A 10 g camera hangs between two of these upright pieces in the nose of a small drone, in pull-outs of up to 7 g. Heights are from the lower deck's upper face, y is forward. The upper deck lies 24 mm higher, on metal posts whose screws pull the decks together. Both decks are 2.5 mm thick and have slots 4.2 mm long and 1.75 mm wide: at y 45.5 in both, and at y 34 in the lower one only. The camera's M2 side screw sits at y 46.5, about 12 mm up, with a second M2 screw 6 mm behind it; upward tilt must be adjustable from 15 to 40 degrees and be lockable. Other cameras may need the pivot 1 mm higher or lower. In the planes of these pieces, posts stand ahead of y 52. Make 600 a year without separate fixings to the decks.

The decks already get pulled together, so they can hold this plate too. It is 24.08 mm tall, 0.08 mm more than the posts, and the deck screws nip it on its shoulders.

It is routed from 1.5 mm phenolic laminate, a slip fit in the 1.75 mm slots. Shoulders and tabs are cut in one set-up, as the nip is so small. The tabs reach 2.3 mm into the decks and stay below their outer faces. Those at y 45.5 are 4 mm long and locate the plate. The rear one is 3.8 mm long, so it doesn't fight them. Reliefs beside the tabs let the shoulders seat.

The pivot is an upright slot with 2 mm of travel. Behind it a curved slot of 6 mm radius gives 10 to 45 degrees. It is struck from the pivot's middle position. With the pivot at either end the second screw doesn't fit, and the grip of the pivot screw alone holds the tilt.

Two plates share 0.01 kg × 9.81 × 7 = 0.7 N, which is slight.

The model, in build123d:

```python
"""Camera plate. Drawn flat: x runs toward the nose, y up from the bottom deck."""

from build123d import *

CAMERA_T = 1.5
STANDOFF_L = 24.0
M2_CLEAR = 2.2
CAMERA_PIVOT_Y, CAMERA_PIVOT_H = 46.5, STANDOFF_L / 2
CAMERA_RISE = 2.0  # the pivot is an upright slot: a camera with a long front tilts low in it, one with a long back high
CAMERA_LOCK_R, CAMERA_TILT = 6.0, (10.0, 45.0)
CAMERA_NOSE_Y, CAMERA_SHOULDER_Y, CAMERA_EDGE_R = 51.6, 37.0, 4.0
CAMERA_NIP = 0.08  # taller than the standoffs by this, so that the deck screws clamp the shoulders ahead of the tabs
CAMERA_PLATE_H = STANDOFF_L + CAMERA_NIP
TAB_L, TAB_H, TAB_R = 4.0, 2.3, 0.4
REAR_TAB_L = TAB_L - 0.2  # only the front tabs locate the plate lengthwise
FRONT_TAB_Y, REAR_TAB_Y = 45.5, 34.0
RELIEF_W, RELIEF_R = 1.7, 0.8  # lets the shoulder beside a tab seat


def rounded(corners):
    """The face inside a list of corners."""
    anticlockwise = sum(a[0] * b[1] - a[1] * b[0] for a, b in zip(corners, corners[1:] + corners[:1])) > 0
    with BuildSketch() as face:
        Polygon(*[(x, y) for x, y, _ in (corners if anticlockwise else corners[::-1])], align=None)
        for x, y, r in corners:
            if r:
                fillet(face.vertices().sort_by_distance((x, y, 0))[0], r)
    return face.sketch


front, back = FRONT_TAB_Y + TAB_L / 2, FRONT_TAB_Y - TAB_L / 2
tail, tail_front = REAR_TAB_Y - REAR_TAB_L / 2, REAR_TAB_Y + REAR_TAB_L / 2
low, deep, r = -CAMERA_NIP / 2, RELIEF_W / 2 + TAB_R, RELIEF_R
heel = [(tail, CAMERA_PLATE_H / 4, CAMERA_EDGE_R), (tail, -TAB_H, TAB_R), (tail_front, -TAB_H, TAB_R),
        (tail_front, deep, r), (tail_front + RELIEF_W, deep, r), (tail_front + RELIEF_W, low, TAB_R)]
foot = [(back - RELIEF_W, low, TAB_R), (back - RELIEF_W, deep, r), (back, deep, r), (back, -TAB_H, TAB_R), (front, -TAB_H, TAB_R),
        (front, deep, r), (front + RELIEF_W, deep, r), (front + RELIEF_W, low, TAB_R), (CAMERA_NOSE_Y, low, TAB_R)]
head = [(x, STANDOFF_L - y, radius) for x, y, radius in [(CAMERA_SHOULDER_Y, low, r), *foot][::-1]]
with BuildPart() as plate:
    extrude(rounded(heel + foot + head), CAMERA_T)
    with BuildSketch():
        flat, steep = CAMERA_TILT
        with BuildLine(mode=Mode.PRIVATE):
            swing = CenterArc((CAMERA_PIVOT_Y, CAMERA_PIVOT_H), CAMERA_LOCK_R, 180 + flat, steep - flat)
        SlotArc(swing, M2_CLEAR)
        with Locations((CAMERA_PIVOT_Y, CAMERA_PIVOT_H)):
            SlotCenterToCenter(CAMERA_RISE, M2_CLEAR, rotation=90)
    extrude(amount=CAMERA_T, mode=Mode.SUBTRACT)

result = plate.part
```
